A sensor cable follows the forks up the mast and must stay taut while chains stretch and forks land. Your part is the moving piece of its tensioner; 40 a year.

It slides upright in a greased 14 mm hole through a fixed steel plate 15 mm thick, 30 mm each way from mid position. A coil spring below the plate draws it down with 7 to 30 N. The spring is 25 mm outside and 21.8 mm inside, 65 mm long at mid position, and must never be pressed shorter than 35 mm.

On top sits a cable coupler with an M10 thread 12 mm long and a 17 mm hexagon. In mid position the hexagon's underside is 30 mm above the plate, and it may serve as the lower stop. The fixed cable, 7 mm thick, comes up from below and enters the coupler through your part. Dry, dusty air; small movements many times an hour.

Everything here is round and on one axis, so the stem is turned from bar. Free-cutting brass C360 slides in a greased steel hole without rusting fast.

The length adds up from the travel: a 4 mm flange, 65 mm of spring, 15 mm of plate and 30 mm of free stem make 114 mm. The flange is 27 mm across and holds the spring's lower end.

Above it a 21 mm shoulder guides the coils and ends 39 mm up. When the stem has risen 30 mm the shoulder meets the plate, with the spring still 35 mm long. Downward, the coupler's hexagon lands on the plate after the same 30 mm.

The sliding part is 13.9 mm, 0.1 mm under the hole. An 8.5 mm bore passes the 7 mm cable and is also the tapping size for M10, so the top needs only a 15 mm thread. The wall there is about 2 mm, ample for 30 N.

The bore's lower mouth is rounded to a 2 mm radius and polished. The cable rubs and flexes against it as the stem moves, and a sharp edge there would wear through its jacket; the 4 mm flange has room for the radius.

CAD program (CadQuery, mm):

```python
"""Lead stem. Carries the coupler of the carriage's lead, and the fixed lead comes up through it. The spring draws it down; its shoulder stops it before the coils close.

It takes up the chains' stretch, their wear between two settings of the anchors, and the slack when the forks land."""

import cadquery as cq

CORE = {3: 2.5, 4: 3.3, 5: 4.2, 6: 5, 8: 6.8, 10: 8.5, 12: 10.2, 16: 14}
YOKE = (88, 54, 15)
STEM_D, STEM_PLAY, STEM_TRAVEL, STEM_FLANGE, STEM_STOP_D, COUPLER_THREAD = 14, 0.1, 30, (27, 4), 21, 12  # the lead's tensioner, which gives and takes 30 in a reamed, greased hole
SPRING_L = 65
MOUTH_R = 2  # polished, because the fixed lead rubs and flexes against it
STEM_L = STEM_FLANGE[1] + SPRING_L + YOKE[2] + STEM_TRAVEL


def turned(*outline):
    """A solid of revolution about z, from its (radius, z) outline."""
    return cq.Workplane("XZ").polyline(outline).close().revolve(360, (0, 0, 0), (0, 1, 0))


(flange, seat), r, bore = STEM_FLANGE, (STEM_D - STEM_PLAY) / 2, CORE[10] / 2
stop = seat + SPRING_L - STEM_TRAVEL
stem = turned((bore, 0), (flange / 2 - 0.5, 0), (flange / 2, 0.5), (flange / 2, seat), (STEM_STOP_D / 2, seat), (STEM_STOP_D / 2, stop - 0.5), (STEM_STOP_D / 2 - 0.5, stop),
              (r, stop), (r, STEM_L - 0.5), (r - 0.5, STEM_L), (bore, STEM_L))
stem = stem.faces("<Z").edges(cq.selectors.RadiusNthSelector(0)).fillet(MOUTH_R)
stem = stem.faces(">Z").workplane(origin=(0, 0, STEM_L)).hole(10, COUPLER_THREAD + 3)

result = stem
```
